The housing joins a robot's elbow drive to its forearm's roll drive, far out on the arm, where mass is costly. The elbow axis is z, x runs along the forearm, and z = 0 is the forearm's middle. The elbow reducer seats at z = 66: pilot 160 mm, twelve M8 on a 188 circle, one 6 mm diamond pin. Its motor seats at z = −30: pilot 110, four M8 on 145. The roll axis lies along x at y = 165. Its reducer, 170 across, seats at x = 150 on twelve M6 on 157, with one such pin; a 47 mm bearing and a 40 mm seal follow, from x = 92 to 78. Its motor seats at x = 74, y = 219: pilot 50, four M4 on 70. Both gear rooms hold grease. Drives peak at 1,500 and 230 N m. Buffers at radius 107 to 127, z = 62 to 94, arrive at 8° and 127°; a stop plate seats at z = 84, 8° to 61°. Outside sit two clips of a 30 mm conduit, each on two M5, 44 apart; a lead plate on two M5; and a zero mark on two M3. Two posts with M6 and a pad with four M4 stay free. Yearly: 300.

Two drives cross at right angles, with closed grease rooms and little weight allowed. That calls for a cored casting: A356 in sand, round three cores, milled from four sides and tapped from two more.

A drum about 206 mm across holds the elbow drive and a 200 mm barrel the roll drive, which leaves 15 mm of wall around the 170 mm bore. A neck with 25 mm fillets joins them, and gussets and a rib stiffen the corner.

The elbow reducer's bore and its pin seat are cut in one holding, within 0.08 mm, and the pin is a diamond, relieved toward the axis, so that it doesn't fight the pilot. The roll seal sits in a boss against a 4 mm shoulder.

One end of travel is a cast horn that reaches z = 94 and covers the buffer's height. For the other, a raised seat carries the stop plate, with two M6 threads and two pins. On a raw sand-cast face the plate could rock, so the seat is cast with 3 mm of stock and milled flat at z = 84, from the reducer's side. At 1,500 N m the buffer presses with 1,500 / 0.117 = 12.8 kN.

The model, in CadQuery:

```python
"""Elbow housing."""

import math
import cadquery as cq


class Frame:
    def __init__(self, pilot, circle):
        self.pilot, self.circle = pilot, circle


class Cycloid:
    def __init__(self, flange, circle, bolts, start, spigot, deep, out, zero):
        self.flange, self.circle, self.bolts, self.start = flange, circle, bolts, start
        self.spigot, self.deep, self.out, self.zero = spigot, deep, out, zero


ELBOW_OFFSET = 165
HUB_W = 112  # the lower arm's hubs stand this far beside the forearm's axis
STOCK, COVER_STOCK, DRAFT, LEAD_IN = 3, 2, 1.5, 0.5
SLIP = 0.01
FLOAT = 0.5
PITCH = {3: 0.5, 4: 0.7, 5: 0.8, 6: 1, 8: 1.25, 10: 1.5}
TAP_DRILL = {3: 2.5, 4: 3.3, 5: 4.2, 6: 5, 8: 6.8, 10: 8.5}
DOWELS = {6: 16}  # ISO 2338: length
CORD, GLAND_WIDE, GLAND_DEEP = 2, 2.7, 1.5  # O-ring and its recess round a pilot
LARGE = Frame(pilot=110, circle=145)
SMALL = Frame(pilot=50, circle=70)
ELBOW_GEAR = Cycloid(flange=204, circle=188, bolts=12, start=-4, spigot=160, deep=24, out=46, zero=4)
MOTOR_BACK = 72  # from a cycloidal reducer's back to its motor's flange
ROLL_CASE = 170
ROLL_CASE_R = 78.5
ROLL_MODULE, ROLL_PINION, ROLL_WHEEL = 1.5, 27, 45
ROLL_CENTRES = ROLL_MODULE * (ROLL_PINION + ROLL_WHEEL) / 2
BEARINGS = {6807: (35, 47, 7)}
ROLL_SEAL = (28, 40, 6)
ELBOW_R, BARREL_R, BARREL_REAR, BARREL_FRONT, ROLL_SEAT_X = 103, 100, 74, 183, 150
NECK = [(40, 0), (102, -14), (112, 22, 60), (132, 80, 40), (168, 104, 10), (168, 165), (40, 165)]
GUSSET = [(100, 20), (122, 26), (136, 50, 20), (172, 55, 8), (176, 100), (100, 100)]
NECK_RIB = [(-42, 92), (20, 70), (90, 100), (90, 186), (72, 186), (52, 138, 50), (8, 120, 60)]
NECK_NEAR, NECK_FAR, GUSSET_W, RIB_W = 58, 26, 12, (46, 58)
ELBOW_LUGS = ((162, 119, 24), (191, 116, 20))  # angle, reach, width
HORN_ANGLES, HORN_W = (114, 128), 94  # the third lug is the upper stop
ELBOW_POSTS, POST_Y = (122, 170), 290
SIDE_PAD, SIDE_PAD_HOLES, SIDE_PAD_AT = (38, 48), (22, 32), (100, 160, 103)
ELBOW_CLAMP, ELBOW_MARK = (144, 38, 103), (168, 165, 103)  # clamp: along the barrel, angle from z toward y, radius; mark: x, y, z
SECTOR_R, SECTOR_ANGLES, SECTOR_BOLTS, SECTOR_W = (104, 126), (8, 61), (18, 38), 84
SECTOR_DOWELS, SEAL_BOSS_R = (28, 50), 28
ROLL_BEARING_X = 92
ROLL_CASE_RING = 138
LEAD_PLATE_BOLTS = ((196, 56), (216, 56))
SADDLE_SPAN = 44
MARK_HOLES = 7
ZERO_PIN = 6
X, Y, Z = (1, 0, 0), (0, 1, 0), (0, 0, 1)
BACK_X, BACK_Z = (-1, 0, 0), (0, 0, -1)


def shift(x, y, z=0):
    return cq.Location((x, y, z))


def turn(axis, angle):
    return cq.Location((0, 0, 0), axis, angle)


FLIP = turn(X, 180)


def facing(point, way=Z):
    """A place on a face whose normal is way."""
    return cq.Location(cq.Plane(point, Y if abs(way[0]) > 0.9 else X, way))


def polar(radius, angle):
    return radius * math.cos(math.radians(angle)), radius * math.sin(math.radians(angle))


def spread(face, radius, angles):
    return [face * shift(*polar(radius, angle)) for angle in angles]


def circle(face, radius, count, start=0):
    return spread(face, radius, [start + 360 * k / count for k in range(count)])


def corners(face, wide, high):
    return [face * shift(i * wide / 2, j * high / 2) for i, j in ((1, 1), (-1, 1), (-1, -1), (1, -1))]


def pair(face, apart):
    return [face * shift(way * apart / 2, 0) for way in (-1, 1)]


def lifted(places, high):
    return [place * shift(0, 0, high) for place in places]


def motor_bolts(face, frame):
    return circle(face, frame.circle / 2, 4, 45)


def pin_holes(face, gear):
    return circle(face, gear.circle / 2, gear.bolts // 2, gear.start - 180 / gear.bolts)


def outline(points):
    """A face through the points; a third number rounds that corner."""
    face = cq.Face.makeFromWires(cq.Wire.makePolygon([cq.Vector(*p[:2]) for p in points], close=True))
    for p in points:
        if len(p) > 2:
            corner = cq.Vector(*p[:2])
            nearest = min(face.Vertices(), key=lambda v: (v.Center() - corner).Length)
            face = face.fillet2D(p[2], [nearest])
    return face


def rectangle(wide, high, corner):
    return outline([(i * wide / 2, j * high / 2, corner) for i, j in ((1, 1), (-1, 1), (-1, -1), (1, -1))])


def sector_outline(inner, outer, start, end):
    """Part of a ring."""
    wire = cq.Wire.assembleEdges(
        [
            cq.Edge.makeCircle(outer, angle1=start, angle2=end),
            cq.Edge.makeLine(cq.Vector(*polar(outer, end)), cq.Vector(*polar(inner, end))),
            cq.Edge.makeCircle(inner, angle1=start, angle2=end, orientation=False),
            cq.Edge.makeLine(cq.Vector(*polar(inner, start)), cq.Vector(*polar(outer, start))),
        ]
    )
    face = cq.Face.makeFromWires(wire)
    return face.fillet2D(3, face.Vertices())


def round_body(points, at=cq.Location()):
    """The points are radius and height."""
    profile = outline(points).moved(cq.Location(cq.Plane.named("XZ")))
    return cq.Workplane("XZ").add(profile).revolve(360, (0, 0, 0), (0, 1, 0)).val().moved(at)


def boss(r, high, at, edge=2):
    """A drafted round boss that rises from at."""
    return round_body([(0, 0), (r + high * math.tan(math.radians(DRAFT)), 0), (r, high, edge), (0, high)], at)


def pad(profile, high, edge, at=cq.Location(), draft=DRAFT):
    """A drafted extrusion with a rounded top edge."""
    body = cq.Workplane("XY").add(profile).extrude(high, taper=draft)
    if edge:
        body = body.faces(">Z").edges().fillet(edge)
    return body.val().moved(at)


def blend(part, body, radius):
    """Adds a body to the part, with a fillet where they meet."""

    def shared(edge):
        spot = cq.Vertex.makeVertex(*edge.positionAt(0.4).toTuple())
        return all(spot.distance(shape) < 0.01 for shape in (part.val(), body))

    return part.union(body).edges().filter(shared).fillet(radius)


def both_ways(points, high, low, edge, at=cq.Location()):
    """A pad to each side of a parting."""
    near = pad(outline(points), high, edge)
    far = pad(outline(points), low, edge).mirror("XY")
    return cq.Workplane(obj=near).union(cq.Workplane(obj=far)).val().moved(at)


def tools(side, places):
    """The room that a cut takes at each place; side runs down its wall to the axis."""
    tool = round_body([(0, side[0][1]), *side])
    return [tool.moved(place) for place in places]


def milled(d, depth, places, above=0.5):
    return tools([(d / 2, above), (d / 2, -depth), (0, -depth)], places)


def faced(d, places, above=STOCK + 1):
    """A flat round seat."""
    return milled(d, 0, places, above)


def sunk(d, places, above=STOCK):
    """A counterbore or spot face down to the places."""
    return milled(d, 0, places, above)


def recess(pilot, places):
    """The room of an O-ring round a pilot."""
    return milled(pilot + 2 * GLAND_WIDE, GLAND_DEEP, places)


def bored(d, depth, places):
    """A seat of H7 with a lead-in."""
    return tools([(d / 2 + LEAD_IN, 0), (d / 2, -LEAD_IN), (d / 2, -depth), (0, -depth)], places)


def drilled_first(size, depth, d, deep, places):
    """A thread or a reamed hole, with the drilling under it."""
    r = size / 2
    return tools([(r, 0.5), (r, -depth), (d / 2, -depth), (d / 2, -deep), (0, -deep - 0.3 * d)], places)


def dowel_seat(size, places):
    """A dowel is pressed in here, half its length deep."""
    depth = DOWELS[size] / 2
    return drilled_first(size, depth, size - 0.2, depth + 1.5, places)


def tapped(size, depth, places):
    return drilled_first(size, depth, TAP_DRILL[size], depth + 2 * PITCH[size], places)


def tapped_through(size, thick, places):
    return tapped(size, thick + 2 * PITCH[size], places)


def seat_w(gear):
    return HUB_W - gear.out


def motor_w(gear):
    return seat_w(gear) - gear.deep - MOTOR_BACK


def joint_cuts(gear, angle):
    """What a housing has for a cycloidal reducer on one side and its motor on the other."""
    seat, back = shift(0, 0, seat_w(gear)), shift(0, 0, motor_w(gear)) * turn(Z, angle) * FLIP
    return {
        "reducer face": faced(gear.flange + 3, [seat], 30),
        "reducer recess": recess(gear.spigot, [seat]),
        "reducer bore": bored(gear.spigot, gear.deep + 2, lifted([seat], -GLAND_DEEP)),
        "reducer bolts": tapped(8, 20, circle(seat, gear.circle / 2, gear.bolts, gear.start)),
        "reducer dowel": dowel_seat(ZERO_PIN, [pin_holes(seat, gear)[gear.zero + 1]]),
        "motor face": faced(200, [back]),
        "motor recess": recess(LARGE.pilot, [back]),
        "motor bore": bored(LARGE.pilot, 20, lifted([back], -GLAND_DEEP)),
        "motor bolts": tapped(8, 13, motor_bolts(back, LARGE)),
        "grease plug": tapped(10, 30, spread(back, 76, [270])),
    }


def gear_room(gear):
    """The cored grease room behind a cycloidal reducer."""
    seat, back, bore = seat_w(gear), motor_w(gear), gear.spigot / 2
    return [(0, back - 10), (LARGE.pilot / 2 - STOCK, back - 10), (LARGE.pilot / 2 - STOCK, back + 19), (bore + 4, back + 19, 14), (bore + 4, seat - gear.deep - 6, 3),
            (bore - STOCK, seat - gear.deep + 1), (bore - STOCK, seat + 10), (0, seat + 10)]


ELBOW_MOTOR_TURN = -78


def roll_face(x, way=X):
    """A place on the roll axis, in the elbow's frame."""
    return facing((x, ELBOW_OFFSET, 0), way)


ROLL_MOTOR_SEAT = facing((BARREL_REAR, ELBOW_OFFSET + ROLL_CENTRES, 0), BACK_X)
ROLL_SEAL_X = ROLL_BEARING_X - BEARINGS[6807][2] - 1
SECTOR_SEATS = spread(shift(0, 0, SECTOR_W), sum(SECTOR_R) / 2, SECTOR_BOLTS)
LEAD_PLATE_SEATS = [facing((BARREL_REAR, y, w), BACK_X) for y, w in LEAD_PLATE_BOLTS]
ELBOW_SADDLE = shift(ELBOW_CLAMP[0], ELBOW_OFFSET) * turn(X, -ELBOW_CLAMP[1]) * shift(0, 0, ELBOW_CLAMP[2])
END_SADDLE = shift(ELBOW_CLAMP[0] + 2, ELBOW_OFFSET, -ELBOW_CLAMP[2]) * FLIP
ROLL_PLUG = facing((ROLL_BEARING_X + 9, ELBOW_OFFSET, -BARREL_R - 1), BACK_Z)
ROLL_VENT_X = BARREL_REAR + 7
ROLL_VENT = facing((ROLL_VENT_X, ELBOW_OFFSET + 48, -54), BACK_X)
ROLL_MARK = shift(*ELBOW_MARK) * turn(Z, -90)
ELBOW_CUTS = {
    **joint_cuts(ELBOW_GEAR, ELBOW_MOTOR_TURN),
    "sector face": faced(146, spread(shift(0, 0, SECTOR_W), 70, [sum(SECTOR_ANGLES) / 2])),  # off the axis, so that it clears the horn and the barrel
    "sector bolts": tapped(6, 14, SECTOR_SEATS),
    "sector dowels": dowel_seat(6, spread(shift(0, 0, SECTOR_W), sum(SECTOR_R) / 2, SECTOR_DOWELS)),
    "clamp bolts": tapped(5, 13, pair(ELBOW_SADDLE, SADDLE_SPAN)),
    "end clamp bolts": tapped(5, 9, pair(END_SADDLE, SADDLE_SPAN)),
    "pad bolts": tapped(4, 8, corners(shift(*SIDE_PAD_AT), *SIDE_PAD_HOLES)),
    "mark bolts": tapped(3, 7, pair(ROLL_MARK, MARK_HOLES)),
    "post bolts": tapped(6, 14, [facing((x, POST_Y, 0), Y) for x in ELBOW_POSTS]),
    "front face": faced(2 * BARREL_R + 4, [roll_face(BARREL_FRONT)], STOCK + 3),
    "roll case bore": bored(ROLL_CASE, BARREL_FRONT - ROLL_SEAT_X, [roll_face(BARREL_FRONT)]),
    "roll case recess": milled(ROLL_CASE_RING + 2 * CORD, GLAND_DEEP, [roll_face(ROLL_SEAT_X)]),
    "roll case bolts": tapped(6, 11, circle(roll_face(ROLL_SEAT_X), ROLL_CASE_R, 12, 15)),
    "roll case dowel": dowel_seat(6, spread(roll_face(ROLL_SEAT_X), ROLL_CASE_R, [0])),
    "roll bearing seat": bored(BEARINGS[6807][1] + SLIP, BEARINGS[6807][2] + FLOAT, [roll_face(ROLL_BEARING_X)]),
    "roll bearing relief": milled(BEARINGS[6807][1] - 4, 1, [roll_face(ROLL_SEAL_X + 1)]),
    "roll seal seat": bored(ROLL_SEAL[1], ROLL_SEAL[2], [roll_face(ROLL_SEAL_X)]),
    "roll sleeve way": milled(ROLL_SEAL[0] + 2, 8, [roll_face(ROLL_SEAL_X - ROLL_SEAL[2])]),
    "roll motor face": faced(90, [ROLL_MOTOR_SEAT]),
    "seal boss face": faced(2 * SEAL_BOSS_R + 2, [roll_face(BARREL_REAR, BACK_X)]),
    "roll motor recess": recess(SMALL.pilot, [ROLL_MOTOR_SEAT]),
    "roll motor bore": bored(SMALL.pilot, ROLL_BEARING_X - BARREL_REAR, lifted([ROLL_MOTOR_SEAT], -GLAND_DEEP)),
    "roll motor bolts": tapped(4, 10, motor_bolts(ROLL_MOTOR_SEAT, SMALL)),
    "lead plate seats": sunk(20, LEAD_PLATE_SEATS, STOCK + 1),
    "lead plate bolts": tapped(5, 10, LEAD_PLATE_SEATS),
    "roll plug seat": sunk(18, [ROLL_PLUG]),
    "roll plug": tapped_through(10, 18, [ROLL_PLUG]),
    "roll vent seat": sunk(18, [ROLL_VENT]),
    "roll vent": tapped_through(10, ROLL_BEARING_X - ROLL_VENT_X, [ROLL_VENT]),
}


def elbow_casting():
    seat, back, rear, front = seat_w(ELBOW_GEAR) + STOCK, motor_w(ELBOW_GEAR) - STOCK, BARREL_REAR + 5, BARREL_FRONT + STOCK
    # the neck flows into the barrel
    part = cq.Workplane(obj=round_body([(0, 0), (BARREL_R - 3.5, 0), (BARREL_R, front), (0, front)], roll_face(0)))
    part = blend(part, both_ways(NECK, NECK_NEAR, NECK_FAR, 10), 25)
    part = part.intersect(cq.Workplane("XY").box(300, 800, 800, centered=(False, True, True)).translate((rear, 0, 0)))
    part = part.faces("<X").edges().fillet(4)
    part = (
        part.union(both_ways(GUSSET, GUSSET_W, GUSSET_W, 4))
        .union(both_ways([(30, 60), (100, 60), (100, 122), (30, 90)], RIB_W[0] + 6, GUSSET_W, 4))
        .union(round_body([(0, back), (90, back), (ELBOW_R, back + 14, 10), (ELBOW_R + 1, 0), (ELBOW_R - 1.5, seat), (0, seat)]))
        .union(pad(outline(NECK_RIB), RIB_W[1] - RIB_W[0] + 2, 0, shift(0, 0, RIB_W[0])))
    )
    # the seat of the stop sector, and the horn
    radii = SECTOR_R[0] - 6, SECTOR_R[1] + 1.5
    part = (
        part.union(pad(sector_outline(*radii, *SECTOR_ANGLES), SECTOR_W + STOCK, 1, draft=1))
        .union(pad(sector_outline(*radii, *HORN_ANGLES), HORN_W, 1, draft=1))
        .union(pad(sector_outline(*radii, -HORN_ANGLES[1], -HORN_ANGLES[0]), 10, 1, FLIP))
    )
    # lugs, posts and pads
    for angle, reach, wide in ELBOW_LUGS:
        lug = [(reach - 40, -wide / 2), (reach, -wide / 2, 4), (reach, wide / 2, 4), (reach - 40, wide / 2)]
        part = part.union(both_ways(lug, 40, 10, 3, turn(Z, angle)))
    for x in ELBOW_POSTS:
        part = blend(part, round_body([(0, -40), (8, -40), (7.5, 0), (0, 0)], facing((x, POST_Y, 0), Y)), 4)
    saddle = pad(rectangle(64, 36, 8), 60, 0, shift(ELBOW_CLAMP[0], ELBOW_SADDLE.toTuple()[0][1] - 2, 44))
    over_saddle = cq.Workplane("XY").box(200, 200, 100, centered=(True, True, False)).val().moved(ELBOW_SADDLE)
    part = blend(part, cq.Workplane(obj=saddle).cut(cq.Workplane(obj=over_saddle)).val(), 3)
    part = (
        part.union(pad(rectangle(60, 18, 4), 8, 1, END_SADDLE * shift(0, 0, -8)))
        .union(pad(rectangle(*SIDE_PAD, 3), 12, 1, shift(*SIDE_PAD_AT) * shift(0, 0, -12)))
        .union(pad(rectangle(20, 16, 3), 8, 1, ROLL_MARK * shift(0, 0, -8)))
        .union(pad(rectangle(68, 68, 10), 6 + STOCK, 0, ROLL_MOTOR_SEAT * shift(0, 0, -6)))
    )
    for place in lifted(LEAD_PLATE_SEATS, -6):
        part = part.union(boss(8, 6 + STOCK, place, 1))
    part = part.union(boss(SEAL_BOSS_R, 6 + COVER_STOCK, roll_face(BARREL_REAR + 6, BACK_X), 1))  # the shoulder behind the roll seal
    part = part.union(boss(11, 8, ROLL_PLUG * shift(0, 0, -6), 1))
    # gear rooms
    roll_room = [(0, 60), (12, 60), (12, ROLL_BEARING_X), (84, ROLL_BEARING_X, 3), (84, 122, 8), (67, 134, 4), (67, ROLL_SEAT_X + STOCK), (ROLL_CASE / 2 - STOCK, ROLL_SEAT_X + STOCK),
                 (ROLL_CASE / 2 - STOCK, front), (0, front)]
    return (
        part.cut(round_body(gear_room(ELBOW_GEAR)))
        .cut(round_body(roll_room, roll_face(0)))
        .cut(cq.Solid.makeCylinder(SMALL.pilot / 2 - STOCK, 30).moved(ROLL_MOTOR_SEAT * shift(0, 0, -24)))
    )


def make_elbow_housing():
    part = elbow_casting()
    for cuts in ELBOW_CUTS.values():
        part = part.cut(cq.Compound.makeCompound(cuts))
    return part


result = make_elbow_housing()
```
